- Tyre for a robot's driven wheel on wet grass, gravel and paving; 1,000 a year.
- Outside diameter 200. Punctures must not stop the robot.
- It sits on an aluminium rim of 144 diameter, 50 wide, with a central bead of 148 diameter, 6 wide at its top.
- Covers of 139 diameter are screwed to both faces of the rim, 25 from the middle, and must come off without touching the tyre.
- It carries 640 N, 200 N sideways at the ground and 12 N m, at up to 310 rpm.
- Room: 65 wide.
- Outdoors, -10 to 40 °C.

Solid rubber cannot go flat, and natural rubber of 68 Shore A resists tearing on stones. It is cured straight onto the rim in a two-part mould that opens between the lug rows. The bond carries the torque, and the rim's bead, moulded into the rubber, keeps the tyre from creeping sideways.

Grip comes from two rows of 20 lugs, 10 high, tapering from 10 wide at the root to 4.5 at the top, with R1.5 at the foot of both flanks and of the inner end against cracks. The inner ends stand 2 back from the middle of the tyre, and their R1.5 lies in a groove 2 deep and 4 wide between the rows. At the very middle the ends would rise square from the other row's root, and leave a sharp corner where a crack can start. The groove leaves 14 mm of rubber over the bead, and the mould's edges must be pulled out of it over the soft rubber. The rows are half a pitch apart. On paving the wheel then drops under 0.2 mm between lugs; in line it would drop 0.9.

Under the lugs lie 18 mm of rubber down to the rim. The sidewalls are 60 apart, and lips wrap the rim's edges in to radius 69.8, which leaves the covers 0.3 of air. Small lug tops wear faster on paving, the price of grip on grass.

The part in CadQuery (millimetres):

```python
"""Tyre. Solid rubber, 68 Shore A, cured onto the rim; its lips wrap the rim's edges."""

import math
import cadquery as cq

TYRE_R, ROOT_R, SIDEWALL_R, TYRE_HALF, ROOT_HALF = 100, 90, 84, 30, 25.5
SHOULDER_BLEND, COVER_GAP = 4, 0.3
LUGS, LUG_TOP, LUG_ROOT, LUG_BLEND = 20, 4.5, 10, 1.5
LUG_FROM, LUG_TO, LUG_NOSE, NOSE_BLEND = 3, 20, 4, 6
MIDDLE_GROOVE = 2  # depth and half width; over LUG_BLEND, so that the blends of the lugs' inner ends lie below those of the flanks
RIM_R = 72
RIM_HALF = 25
BEAD_R, BEAD_HALF = 74, 3
COVER_R = 69.5


def corners(point):
    """Selects the outline's vertices at this point and at its mirror image about x."""
    x, y = point
    return cq.selectors.NearestToPointSelector((x, -y, 0)) + cq.selectors.NearestToPointSelector((x, y, 0))


def both_sides(half):
    """An outline that is symmetric about x, from its half at +y."""
    return [(x, -y) for x, y in half] + half[::-1]


def tread_gaps():
    """The openings between the lugs of one row."""
    flank = (LUG_ROOT - LUG_TOP) / 2 / (TYRE_R - ROOT_R)
    lug = (
        cq.Workplane("XY")
        .polyline(both_sides([(ROOT_R - 1, LUG_ROOT / 2 + flank), (TYRE_R + 1, LUG_TOP / 2 - flank)]))
        .close()
        .extrude(TYRE_HALF)
        .val()
    )
    lugs = cq.Workplane("XY").polarArray(0, 0, 360, LUGS).eachpoint(lambda loc: lug.moved(loc))
    return (
        cq.Workplane("XY")
        .circle(TYRE_R + 0.5)  # the lugs reach past it, and so part the gaps
        .circle(ROOT_R)
        .extrude(TYRE_HALF)
        .cut(lugs)
        .edges("|Z")
        .filter(lambda e: math.hypot(e.Center().x, e.Center().y) < ROOT_R + 1)
        .fillet(LUG_BLEND)
    )


lip, crease = COVER_R + COVER_GAP, (ROOT_R - 1, ROOT_HALF + 0.5)
floor, nose = (ROOT_R - MIDDLE_GROOVE, MIDDLE_GROOVE), (TYRE_R - LUG_NOSE, MIDDLE_GROOVE)
gaps = tread_gaps()

outline = both_sides([(BEAD_R, BEAD_HALF), (RIM_R, BEAD_HALF + BEAD_R - RIM_R), (RIM_R, RIM_HALF), (lip, RIM_HALF), (lip, TYRE_HALF),
                      (SIDEWALL_R, TYRE_HALF), crease, (TYRE_R, LUG_TO), (TYRE_R, LUG_FROM), nose, floor])
section = (
    cq.Sketch()
    .polygon(outline + outline[:1])
    .vertices(corners((SIDEWALL_R, TYRE_HALF))).fillet(SHOULDER_BLEND).reset()
    .vertices(corners(crease)).fillet(2 * SHOULDER_BLEND).reset()
    .vertices(corners(floor)).fillet(LUG_BLEND).reset()
    .vertices(corners(nose)).fillet(NOSE_BLEND).reset()
)
tyre = cq.Workplane("XZ").placeSketch(section).revolve(360, (0, 0, 0), (0, 1, 0))
# each row's gaps start in the air of the middle groove, half a pitch from the other row's
tyre = tyre.cut(gaps.rotate((0, 0, 0), (0, 0, 1), 180 / LUGS), clean=False)
tyre = tyre.cut(gaps.translate((0, 0, -TYRE_HALF)), clean=False)

result = tyre
```
